A 1,500 mm tall car charger stands outdoors on a concrete pad, and this part passes its load to four M12 studs, 30 mm proud, set at 380 mm across by 220 mm deep about the centre. From that centre, the site's conduits rise within 130 × 60 mm, a steel saddle 240 mm wide and 160 mm deep stands on top, ribs run from the saddle's front and rear walls out to 140 mm, and a cover leaves 462 × 327 mm free at ground level. A person falling against the post from front or rear gives 500 N at 1.1 m, so 550 N·m at the ground, where rain also collects; 2,000 are needed a year.

The post tips over this plate's front or rear edge, so its depth sets the pull on the studs. At 300 mm deep the far pair has a lever of 150 + 110 = 260 mm, and each stud sees 550 / 0.26 / 2 = 1.1 kN. The outline of 440 × 300 still leaves 11 mm to the cover at each end.

I cut it flat by laser from S235, which welds readily to the saddle. Each stud pulls 70 mm beyond the saddle's end. Spread over half the plate's depth, 6 mm gives roughly 1,060 × 70 / (150 × 6² / 6) = 82 MPa; 4 mm would give 185.

Holes of 14 mm leave 1 mm round each stud for errors in setting. The middle opening, 144 × 70, clears the conduits by 7 and 5 mm. Hot-dip zinc goes on after welding, so that the seams are covered too.

CAD program (OpenSCAD, mm):

```openscad
// Anchor plate.

$fn = 96;

anchor_plate = [440, 300];
anchor_t = 6;
anchor_pitch = [380, 220];
anchor_hole = 14;  // for the site's M12 anchors
conduit = [144, 70];  // opening over the site's conduit

// The four corners of a hole pattern about the origin.
module grid(pitch) {
    for (j = [-1, 1], i = [-1, 1])
        translate([i * pitch[0] / 2, j * pitch[1] / 2])
            children();
}

module rounded_rectangle(size, r) {
    offset(r = r)
        square([size[0] - 2 * r, size[1] - 2 * r], center = true);
}

linear_extrude(height = anchor_t)
    difference() {
        rounded_rectangle(anchor_plate, 10);
        rounded_rectangle(conduit, 12);
        grid(anchor_pitch)
            circle(d = anchor_hole);
    }
```
